- Front half of the cover round an arm's pedestal; a rear half meets it at x 250, across a 1.5 gap. A rib 5 thick and 9 deep is welded inside each half's edge afterwards, and 6 mm foam between the two ribs, squeezed to 4, keeps the rain out. Datum: robot's centre on the ground, x forward, z up.
- It stands on the deck at z 585, over a 20 high upstand with its outer faces at y ±348 and x 404; slanted runs join (375, 348) to (404, 160) on each side. Foam tape on it needs a 2 mm gap.
- Rails inside, faces at y ±350: M4 threads at x 267 and 335, z 648.
- Arm foot: 160 diameter at x 255, up to z 778. A 15 mm foam ring round it stands on z 763 and wants squeezing by a third.
- The arm sweeps above z 792.
- On the front: a camera at z 705 with a 12.3 lead hole and M4 screws at y ±16, and a nose held by 3.5 mm screws at y ±146, z 630 and 750.
- Rain and dust, IP54. 40 a year.

The upstand sets the plan and the foam ring the height. A gap of 2 mm and a 2 mm skin put the sides at ±352 and the front at x 408. Squeezing 15 mm of foam to 10 puts the roof's underside at z 773 and its top at 775, well below the arm.

I fold it from one laser-cut blank of 2 mm 5052: a roof with five walls, namely the front, two slanted facets and two sides. This alloy takes the 2 mm inside radius and welds well. The corners are welded shut after folding, since an open corner would let rain in.

The joint to the rear half nearly cuts the arm's axis. Each half so has about half of the 163 hole, and goes on and off with the arm in place. The shoulder sweeps only 17 mm over the roof, and the upstand is 20 high, so the arm is first raised, turned until its shoulder lies over the other half, and switched off. The half then lifts straight up past the arm's base joint, which is 126 across.

Four 4.5 mm holes in the sides meet the rails. The nose is screwed on from inside through 4 mm holes, so the front shows no heads.

The part in build123d (millimetres):

```python
"""Front turret."""

import math
from collections import namedtuple
from functools import cache
from build123d import *

SKIN, GAP, RELIEF = 2, 0.5, 1.5
HALF = 352
DECK = 585
ROOF = 775
SEAM_FRONT = 250
SEAM = 1.5
TURRET_SCREWS, TURRET_SCREW_Z = [131 + 68 * k for k in range(4)], 648
TURRET_CORNER = 378
TURRET_FRONT = 408
NOSE_Y = 160
NOSE_CAMERA_Z = 705
BASE_X = 255
FOOT_D = 160
PANEL_HOLE = 12.3
PITCH = {3: 0.5, 4: 0.7, 5: 0.8, 6: 1, 8: 1.25, 10: 1.5}
CLEAR = {3: 3.4, 4: 4.5, 5: 5.5, 6: 6.6, 8: 9, 10: 11}
UP = (Align.CENTER, Align.CENTER, Align.MIN)
Holes = namedtuple("Holes", "places d depth kind mouth", defaults=("drill", 0))


def facing(at, way, x=None):
    """A place whose z points that way."""
    return Location(Plane(at, x_dir=x, z_dir=way))


def rod(d, z0, z1, mode=Mode.ADD):
    with Locations((0, 0, min(z0, z1))):
        Cylinder(d / 2, abs(z1 - z0), align=UP, mode=mode)


def drill(*groups):
    for holes in groups:
        with Locations(*holes.places):
            rod(holes.d, 0.5 * (holes.kind != "blind"), -holes.depth, Mode.SUBTRACT)
            if holes.kind == "dowel":  # the drill goes 0.5 deeper than the reamer, and leaves its point
                pilot = holes.d - 0.2
                rod(pilot, 0, -holes.depth - 0.5, Mode.SUBTRACT)
                with Locations(Pos(0, 0, -holes.depth - 0.5) * Rot(180, 0, 0)):
                    Cone(pilot / 2, 0, 0.3 * pilot, align=UP, mode=Mode.SUBTRACT)
            if holes.kind == "blind":  # the tapping drill goes three pitches deeper
                rod(holes.d - PITCH[holes.d], 0, -holes.depth - 3 * PITCH[holes.d], Mode.SUBTRACT)
            if holes.mouth:
                with Locations((0, 0, (holes.d - holes.mouth) / 2)):
                    Cone(holes.d / 2, holes.mouth / 2 + 0.3, (holes.mouth - holes.d) / 2 + 0.3, align=UP, mode=Mode.SUBTRACT)


def folded(base, flanges, inside, t=SKIN):
    """A folded cover from the sharp outlines of its outer faces. A flange is (outline, number of the face it hangs on, 0 for the base),
    and its first two points lie on the fold. Bends have an inside radius of t, and a round relief where two of them meet."""
    # Corner seams and reliefs are TIG-welded shut and ground after folding; they are drawn open
    faces = [[Vector(p) for p in points] for points in (base, *(f[0] for f in flanges))]
    middles = [sum(f, Vector()) / len(f) for f in faces]
    normals = [Face(Wire.make_polygon(f)).normal_at() for f in faces]
    normals = [n if n.dot(Vector(inside) - m) > 0 else -n for n, m in zip(normals, middles)]

    def set_back(points, origin, way):
        kept = []
        for p, q in zip(points, points[1:] + points[:1]):
            a, b = (p - origin).dot(way), (q - origin).dot(way)
            kept += [p] * (a > -1e-6) + ([p + (q - p) * (a / (a - b))] if a * b < -1e-9 else [])
        return kept

    folds = []
    for k, (points, parent) in enumerate(flanges, 1):
        a, along = Vector(points[0]), (Vector(points[1]) - Vector(points[0])).normalized()
        back, on = [w if w.dot(middles[i] - a) > 0 else -w for i in (parent, k) for w in [along.cross(normals[i])]]
        angle = (-back).get_angle(on)
        setback = 2 * t * math.tan(math.radians(angle) / 2)
        faces[parent], faces[k] = set_back(faces[parent], a + back * setback, back), set_back(faces[k], a + on * setback, on)
        folds.append((parent, k, a + back * setback, a + on * setback, along, back, angle))
    edge = lambda i, origin, along: sorted((p - origin).dot(along) for p in faces[i] if (p - origin).cross(along).length < 1e-4)
    corners = [(i, p) for i, f in enumerate(faces) for p in f if sum(fold[0] == i and (p - fold[2]).cross(fold[4]).length < 1e-4 for fold in folds) > 1]
    bends = []
    for parent, k, start, stop, along, back, angle in folds:
        ends = [s + way * RELIEF * any((start + along * s - p).length < 1e-4 for _, p in corners) for s, way in zip(edge(parent, start, along), (1, -1))]
        low, high, n = max(ends[0], edge(k, stop, along)[0]), min(ends[1], edge(k, stop, along)[-1]), normals[parent]
        cut = Face(Wire.make_polygon([start + along * low, start + along * high, start + along * high + n * t, start + along * low + n * t]))
        bends.append(Solid.revolve(cut, angle, Axis(start + n * 2 * t, n.cross(back))))
    walls = [Solid.extrude(Face(Wire.make_polygon(f)), n * t) for f, n in zip(faces, normals)]
    for i, p in corners:
        walls[i] = walls[i].cut(Solid.make_cylinder(RELIEF, t + 2, Plane(p - normals[i], z_dir=normals[i])))
    return walls[0].fuse(*bends, *walls[1:]).clean()


def across(x0, z0, x1, z1, y=HALF - SKIN - GAP):
    """A face that spans the body, from one line of the side view to another."""
    return [(x0, -y, z0), (x0, y, z0), (x1, y, z1), (x1, -y, z1)]


def both_sides(corners):
    return [([(x, y, z) for x, z in corners], 0) for y in (-HALF, HALF)]


def side_screws(xs, z):
    return [facing((x, side * HALF, z), (0, side, 0)) for x in xs for side in (-1, 1)]


NOSE_SCREWS = [facing((TURRET_FRONT, y, z), (1, 0, 0)) for y in (14 - NOSE_Y, NOSE_Y - 14) for z in (DECK + 45, ROOF - 25)]
NOSE_CAMERA = facing((TURRET_FRONT, 0, NOSE_CAMERA_Z), (1, 0, 0), (0, 1, 0))
CAMERA_SCREWS = [Pos(-16, 0), Pos(16, 0)]


def cut_foot_hole():
    drill(Holes([Pos(BASE_X, 0, ROOF)], FOOT_D + 3, SKIN))


@cache
def make_front_turret():
    rear = SEAM_FRONT + SEAM / 2
    plan = [(rear, HALF), (TURRET_CORNER, HALF), (TURRET_FRONT, NOSE_Y)]
    a, b = Vector(plan[1]), Vector(plan[2])
    a, b = a + (b - a).normalized() * (SKIN + 2 * GAP), b + (a - b).normalized() * GAP
    facets = [([(a.X, s * a.Y, ROOF), (b.X, s * b.Y, ROOF), (b.X, s * b.Y, DECK), (a.X, s * a.Y, DECK)], 0) for s in (-1, 1)]
    with BuildPart() as cover:
        add(folded([(x, y, ROOF) for x, y in plan] + [(x, -y, ROOF) for x, y in plan[::-1]],
                   [(across(TURRET_FRONT, ROOF, TURRET_FRONT, DECK, NOSE_Y - GAP), 0), *facets, *both_sides([(rear, ROOF), (TURRET_CORNER, ROOF), (TURRET_CORNER, DECK), (rear, DECK)])], (BASE_X, 0, DECK)))
        cut_foot_hole()
        drill(Holes(side_screws(TURRET_SCREWS[2:], TURRET_SCREW_Z), CLEAR[4], SKIN), Holes([NOSE_CAMERA], PANEL_HOLE, SKIN),
              Holes(NOSE_SCREWS, 4, SKIN), Holes([NOSE_CAMERA * p for p in CAMERA_SCREWS], CLEAR[4], SKIN))
    return cover.part


result = make_front_turret()
```
